- Closes the underside of a die-cast bench machine that holds mains wiring, and adds at least 0.35 kg low down so that the machine stands firmer.
- Datum: centre of the opening; x along the machine, y to the back.
- Opening inside the casting's rim: 144.8 x 123.8 mm at its narrowest, corner radius about 2 mm. Bosses inside carry the plate, and their height will follow it.
- Four M4 screws at (±62, ±52.5) hold the rubber feet and clamp the plate.
- Two bench screws, about 4 mm thick, pass at (±52.5, -59.5).
- An M4 earth screw goes at (-60, 0).
- Polishing dust and damp cloths; no paint where the earth lug sits.
- 20,000 a year.

The weight settles the thickness. Galvanised steel of 3.04 mm gives 17,550 mm² x 3.04 mm x 7.85 g/cm³ = 0.42 kg; 1 mm sheet would give 0.14 kg. Zinc resists damp and leaves bare metal for the earth lug.

The plate is flat, so one compound die pierces and blanks it in a stroke. It measures 144 x 123 mm, which leaves about 0.4 mm to the rim all round. The 3.5 mm corners clear the casting's.

The five screw holes are 4.5 mm, wider than the sheet is thick, so the punches last. The bench screws pass only 2 mm inside the front edge. A hole there would leave no web, so each gets an open notch 6 mm wide.

The part in OpenSCAD (millimetres):

```openscad
// Bottom cover.

$fn = 96;

BASE_R = 3.5;
BENCH_HOLES = [[-52.5, -59.5], [52.5, -59.5]];
FEET = [for (x = [-62, 62], y = [-52.5, 52.5]) [x, y]];
COVER_EARTH = [-60, 0];
COVER_L = 144;
COVER_D = 123;
COVER_T = 3.04;  // lies inside the rim and weighs the base down
COVER_NOTCH = 6;
SCREW_HOLE = 4.5;

module rounded_rect(size, r) {
    offset(r = r)
        offset(delta = -r)
            square(size, center = true);
}

module notches() {
    for (p = BENCH_HOLES)
        translate([p[0], -COVER_D / 2])
            rounded_rect([COVER_NOTCH, 2 * COVER_NOTCH], 2);
}

module cover() {
    linear_extrude(height = COVER_T)
        difference() {
            rounded_rect([COVER_L, COVER_D], BASE_R);
            for (p = concat(FEET, [COVER_EARTH]))
                translate(p)
                    circle(d = SCREW_HOLE);
            notches();
        }
}

cover();
```
